- A pair of these holds the lower chain idler of a server lifter and stops the carriage at the bottom.
- Datum: the idler's axis, 56 mm above the floor; "behind" means away from the platform.
- Idler pin: 12 mm. The cheeks' inner faces stand 18.6 mm apart.
- Beam to weld to: its underside is 19 mm above the axis, from 50 to 70 mm behind it.
- Mast's foot: also 19 mm above. Its bore is open from 29 mm in front to 11.6 mm behind.
- Carriage: must meet a rubber buffer (5 × 20 × 10 mm high, centred 8 mm in front) 26 mm above the axis, and steel 3 mm later.
- Loads per cheek: 0.8 kN down from the landed carriage, or 0.5 kN up from chain tension.
- Keep 25 mm clear of the floor.
- 1,000 a year.

This is a bracket that reaches forward from the beam, under the mast, and up into its bore. Laser-cut S355, 5 mm thick, gives that outline in one piece.

The landed carriage presses 58 mm in front of the weld: 0.8 kN × 58 mm = 46 N m. The plate is about 28.5 mm deep there, so the stress is about 68 MPa.

The top edge is 23 mm above the axis, 4 mm inside the mast. A notch 20.4 mm long and 7 mm deep holds the buffer and leaves it 3 mm proud. The steel on both sides is the hard stop. Behind the bore the edge steps down to 19 mm, where the mast's foot and the beam meet it.

The pin hole is 12.2 mm. The two cheeks are lined up on a pin for welding, so that the idler runs true.

The model, in FreeCAD:

```python
"""Foot cheek."""

import FreeCAD as App
import Part
from FreeCAD import Vector

FOOT_Z = 75
IDLER_Y = 34
LOW_IDLER_Z = 56
CHEEK_T = 5
CHEEK_END = 23
CHEEK_BACK = 11
PIN_HOLE = 12.2
BUFFER_H, BUFFER_L, BUFFER_Y, BUFFER_OUT = 10, 20, 26, 3  # let into the cheeks, which stop the carriage once it is squeezed flush
FRONT_Y = 52
BEAM_D = 50
SHEET_T = 2
BEAM_Y = FRONT_Y + SHEET_T


def idler_cheek(*outline):
    """A cheek about the pin of an idler; y points to the carriage."""
    length = BUFFER_L + 0.4
    buffer = Part.makeBox(
        length,
        2 * BUFFER_H,
        2 * CHEEK_T,
        Vector(BUFFER_Y - IDLER_Y - length / 2, CHEEK_END + BUFFER_OUT - BUFFER_H, -CHEEK_T),
    )
    points = [(CHEEK_BACK, CHEEK_END), (6 - IDLER_Y, CHEEK_END), *outline]
    points.append(points[0])
    profile = Part.makePolygon([Vector(x, y, -CHEEK_T / 2) for x, y in points])
    cheek = Part.Face(profile).extrude(Vector(0, 0, CHEEK_T))
    corners = [
        e for e in cheek.Edges
        if e.BoundBox.ZLength > CHEEK_T / 2 and e.BoundBox.YMin > CHEEK_END - 0.01
    ]
    cheek = cheek.makeFillet(2, corners)
    pin = Part.makeCylinder(PIN_HOLE / 2, 2 * CHEEK_T, Vector(0, 0, -CHEEK_T))
    return cheek.cut(pin).cut(buffer)


seat, back = FOOT_Z - LOW_IDLER_Z, BEAM_Y + BEAM_D - IDLER_Y

result = idler_cheek((6 - IDLER_Y, 5), (-10, -18), (5, -22), (back, -4), (back, seat), (CHEEK_BACK, seat))
Part.show(result)
```
